This body bolts a ball bearing insert to a machine wall. Heights are from the mounting face, on the shaft axis.

- Wall: 130 mm square flange, four 16 mm holes on a 102 mm square.
- Insert: 80 mm sphere, 21 mm wide, centred at 21 mm. It must swivel 4° any way under a lever, hold its angle by friction, and be replaceable.
- Its inner ring is 52.3 mm across and spans 2 to 51.2 mm. Its screws need a key at 43.2 mm, so stay below 39 mm.
- A 2 mm pin stands 1.3 mm out of the sphere at 15.5 mm and must stop the insert from creeping round.
- Grease: M6 nipple with a 5.5 mm shank, inside the flange's outline, feeding a channel round the sphere at 26 mm.
- Loads: 16 kN radial, 3 kN thrust either way.
- Outdoor use; product limit 2 kg, of which the insert takes about 0.65 kg.
- 100,000 a year.

The shape is hollow, ribbed and needed in large numbers, so I sand cast it in iron and machine only the bore, the end faces and the holes. The seat runs from 13.5 to 31 mm high, both sides of the sphere's equator, so it holds thrust both ways. It is aimed at 79.995 mm, slightly tight, for the friction.

The insert enters from the back, edge first, through two slots 24 mm wide that end at the equator. The pin later stands in one of them and meets its wall.

A groove 2 mm wide faces the grease channel. The port slopes down 12° to it from a boss, and its core hole stops short of the seat.

The hub is 36 mm high, below the key. Diagonal ribs carry load to 15 mm pads. A 6.5 mm hollow in the back saves about 0.3 kg and leaves solid iron under the bolts. Outer walls are drafted 2° or more.

The model, in FreeCAD:

```python
"""Housing."""

import math
import FreeCAD as App
import Part
from FreeCAD import Vector

FLANGE, BOLT_SQUARE, BOLT_HOLE = 130, 102, 16  # ISO 3228, UCF 208
CENTRE_Z = 21  # ISO 3228, mounting face to raceway centre
PLATE_H, PAD_H, HUB_H = 12, 15, 36
DRAFT, EDGE_R, HOLE_CHAMFER = 2, 1, 0.3
PAD_D, RIB_FLARE, RIB_DRAFT, RIB_ROOT_R = 26, 3, 35, 4.5
HUB_D, HUB_DRAFT, HUB_ROOT_R = 92, 6, 4
MOUTH_D, MOUTH_DEPTH = 82, 5
BOSS_W, BOSS_H, BOSS_DRAFT, BOSS_R = 13, 33, 12, 1.5
PORT_R, PORT_Z = 49, 27.5  # where the grease port enters the boss
PORT_THREAD, PORT_DEPTH = 7, 8.5  # the port ends in the grease groove, short of the seat
RECESS, RECESS_DEPTH, RECESS_DRAFT, RECESS_R = 116, 6.5, 10, 2.5  # hollow back
DISH_D, THROAT_D, THROAT_Z, SEAT_FROM = 98, 83, 10, 13.5  # dish that leads to the seat
SLOT_W, SLOT_D, SLOT_R = 24, 84, 2  # loading slots, which end at the seat's equator
SEAT_GRIP = 0.005  # seat 80 J7, aimed this far under the ring's sphere: it swivels at 10 to 15 N m
GROOVE_Z, GROOVE_D, GROOVE_W = 5, 82.5, 2  # grease groove, from the raceway centre; the ring covers it at full tilt
SPHERE_D = 80
NIPPLE_D = 6
NIPPLE_PITCH = 1
CORNER_R = (FLANGE - BOLT_SQUARE) / 2
PAD_AT = BOLT_SQUARE / math.sqrt(2)
SEAT_R = (SPHERE_D - SEAT_GRIP) / 2
SEAT_TO = HUB_H - MOUTH_DEPTH
PORT = Vector(-PORT_R, 0, PORT_Z)
PORT_DIR = Vector(math.cos(math.radians(BOSS_DRAFT)), 0, -math.sin(math.radians(BOSS_DRAFT)))
BOLTS = [(x, y) for x in (-BOLT_SQUARE / 2, BOLT_SQUARE / 2) for y in (-BOLT_SQUARE / 2, BOLT_SQUARE / 2)]
UP = Vector(0, 0, 1)


def tan(degrees):
    return math.tan(math.radians(degrees))


def on_seat(z):
    """The point of the housing's spherical seat at that height, in the XZ plane."""
    return Vector(math.sqrt(SEAT_R**2 - (z - CENTRE_Z) ** 2), 0, z)


def around(edges, count, start=0):
    """A closed wire of the edges, repeated around the Z axis."""
    return Part.Wire([e.rotated(Vector(), UP, start + i * 360 / count) for i in range(count) for e in edges])


def drafted(outline, low, high):
    """The solid between an outline's wires at two heights."""
    return Part.makeLoft([outline(low), outline(high)], True, True)


def edges_between(shape, low, high):
    """The edges whose centres lie between two heights."""
    return [e for e in shape.Edges if low <= e.CenterOfMass.z <= high]


def recess_outline(z):
    inset = z * tan(RECESS_DRAFT)
    side = RECESS / 2 - inset
    pad = FLANGE / 2 - 2 * CORNER_R - inset  # corner pads
    centre = BOLT_SQUARE / 2
    middle = centre - (CORNER_R + inset) / math.sqrt(2)
    return around(
        [
            Part.makeLine(Vector(side, -pad, z), Vector(side, pad, z)),
            Part.makeLine(Vector(side, pad, z), Vector(centre, pad, z)),
            Part.Arc(Vector(centre, pad, z), Vector(middle, middle, z), Vector(pad, centre, z)).toShape(),
            Part.makeLine(Vector(pad, centre, z), Vector(pad, side, z)),
        ],
        4,
    )


def slot_outline(z):
    grow = (CENTRE_Z - z) * tan(DRAFT)
    x = SLOT_W / 2 - SLOT_R
    y = math.sqrt((SLOT_D / 2 - SLOT_R) ** 2 - x**2)
    side = SLOT_W / 2 + grow
    angle = math.degrees(math.atan2(y, x))
    return around(
        [
            Part.makeLine(Vector(side, -y, z), Vector(side, y, z)),
            Part.makeCircle(SLOT_R + grow, Vector(x, y, z), UP, 0, angle),
            Part.makeCircle(SLOT_D / 2 + grow, Vector(0, 0, z), UP, angle, 180 - angle),
            Part.makeCircle(SLOT_R + grow, Vector(-x, y, z), UP, 180 - angle, 180),
        ],
        2,
    )


def boss_outline(z):
    grow = (BOSS_H - z) * tan(BOSS_DRAFT)
    nose = PORT_R - (BOSS_H - PORT_Z) * tan(BOSS_DRAFT) + grow
    side = BOSS_W / 2 + grow
    return Part.makePolygon(
        [
            Vector(-nose, -side, z),
            Vector(grow, -side, z),
            Vector(grow, side, z),
            Vector(-nose, side, z),
            Vector(-nose, -side, z),
        ]
    )


def flange_outline(z):
    inset = z * tan(DRAFT)
    side, centre = FLANGE / 2 - inset, FLANGE / 2 - CORNER_R
    return around(
        [
            Part.makeLine(Vector(side, -centre, z), Vector(side, centre, z)),
            Part.makeCircle(CORNER_R - inset, Vector(centre, centre, z), UP, 0, 90),
        ],
        4,
    )


def rib_outline(z):
    """Four diagonal ribs, whose flanks are tangent to the round pads."""
    r = PAD_D / 2 + (PAD_H - z) * tan(RIB_DRAFT)
    x = PAD_AT + r * math.sin(math.radians(RIB_FLARE))
    y = r * math.cos(math.radians(RIB_FLARE))
    root = (y + x * tan(RIB_FLARE)) / (1 + tan(RIB_FLARE))  # where neighbouring ribs meet
    return around(
        [
            Part.makeLine(Vector(root, -root, z), Vector(x, -y, z)),
            Part.makeCircle(r, Vector(PAD_AT, 0, z), UP, RIB_FLARE - 90, 90 - RIB_FLARE),
            Part.makeLine(Vector(x, y, z), Vector(root, root, z)),
        ],
        4,
        45,
    )


def housing_hollow():
    """The room cast into the back: recess, dish and loading slots."""
    recess = drafted(recess_outline, 0, RECESS_DEPTH)
    corners = [
        e
        for e in edges_between(recess, 0.1, RECESS_DEPTH - 0.1)
        if max(abs(e.CenterOfMass.x), abs(e.CenterOfMass.y)) > RECESS / 2 - RECESS_R
    ]
    top = edges_between(recess, RECESS_DEPTH - 0.1, RECESS_DEPTH + 0.1)
    recess = recess.makeFillet(RECESS_R, top + corners)
    dish = Part.makeCone(DISH_D / 2, THROAT_D / 2, THROAT_Z - RECESS_DEPTH, Vector(0, 0, RECESS_DEPTH))
    slots = drafted(slot_outline, RECESS_R, CENTRE_Z)
    slots = slots.makeFillet(EDGE_R, edges_between(slots, CENTRE_Z - 0.1, CENTRE_Z + 0.1))
    return recess.fuse(dish).fuse(slots).removeSplitter()


def housing_body():
    """The housing's solid outside."""
    boss = drafted(boss_outline, RECESS_DEPTH, BOSS_H)
    boss = boss.makeFillet(BOSS_R, edges_between(boss, PLATE_H, HUB_H))
    flange = drafted(flange_outline, 0, 2 * HUB_H)

    # plate with four diagonal ribs that end in round bolt pads
    body = Part.makeBox(2 * FLANGE, 2 * FLANGE, PLATE_H, Vector(-FLANGE, -FLANGE, 0))
    body = body.fuse(drafted(rib_outline, PLATE_H, PAD_H)).removeSplitter()
    body = body.makeFillet(EDGE_R, edges_between(body, PAD_H - 0.1, PAD_H + 0.1))
    rib_roots = [e for e in edges_between(body, PLATE_H - 0.1, PLATE_H + 0.1) if e.Length < FLANGE]
    body = body.makeFillet(RIB_ROOT_R, rib_roots)

    # hub and grease boss, blended into plate and ribs
    hub = Part.makeCone(HUB_D / 2 + HUB_H * tan(HUB_DRAFT), HUB_D / 2, HUB_H)
    body = body.fuse(hub).removeSplitter().fuse(boss).removeSplitter()
    roots = edges_between(body, PLATE_H - 0.1, PAD_H + 0.1)
    body = body.makeFillet(HUB_ROOT_R, [e for e in roots if all(math.hypot(v.X, v.Y) < FLANGE / 2 for v in e.Vertexes)])

    # square outline with a rounded top edge
    body = body.common(flange)
    side = FLANGE / 2 - PAD_H * tan(DRAFT)
    rim = [
        e
        for e in edges_between(body, PLATE_H - 0.1, PAD_H + 0.1)
        if all(max(abs(v.X), abs(v.Y)) > side for v in e.Vertexes)
    ]
    return body.makeFillet(EDGE_R, rim)


housing = housing_body().cut(housing_hollow())

# throat, spherical seat, mouth and grease groove
profile = Part.makePolygon(
    [
        on_seat(SEAT_TO),
        Vector(MOUTH_D / 2, 0, HUB_H),
        Vector(0, 0, HUB_H),
        Vector(0, 0, THROAT_Z),
        Vector(THROAT_D / 2, 0, THROAT_Z),
        on_seat(SEAT_FROM),
    ]
)
seat = Part.Arc(on_seat(SEAT_FROM), on_seat(CENTRE_Z), on_seat(SEAT_TO)).toShape()
bore = Part.Face(Part.Wire(profile.Edges + [seat])).revolve(Vector(), UP, 360)
housing = housing.cut(bore)
housing = housing.cut(Part.makeCylinder(GROOVE_D / 2, GROOVE_W, Vector(0, 0, CENTRE_Z + GROOVE_Z - GROOVE_W / 2)))

for x, y in BOLTS:
    sink_r = BOLT_HOLE / 2 + HOLE_CHAMFER
    housing = housing.cut(Part.makeCylinder(BOLT_HOLE / 2, PAD_H, Vector(x, y, 0)))
    housing = housing.cut(Part.makeCone(0, sink_r, sink_r, Vector(x, y, PAD_H - sink_r)))

# M6 for the nipple; only its core hole opens into the groove
housing = housing.cut(Part.makeCylinder(NIPPLE_D / 2, PORT_THREAD, PORT, PORT_DIR))
housing = housing.cut(Part.makeCylinder((NIPPLE_D - NIPPLE_PITCH) / 2, PORT_DEPTH, PORT, PORT_DIR))

result = housing
Part.show(result)
```
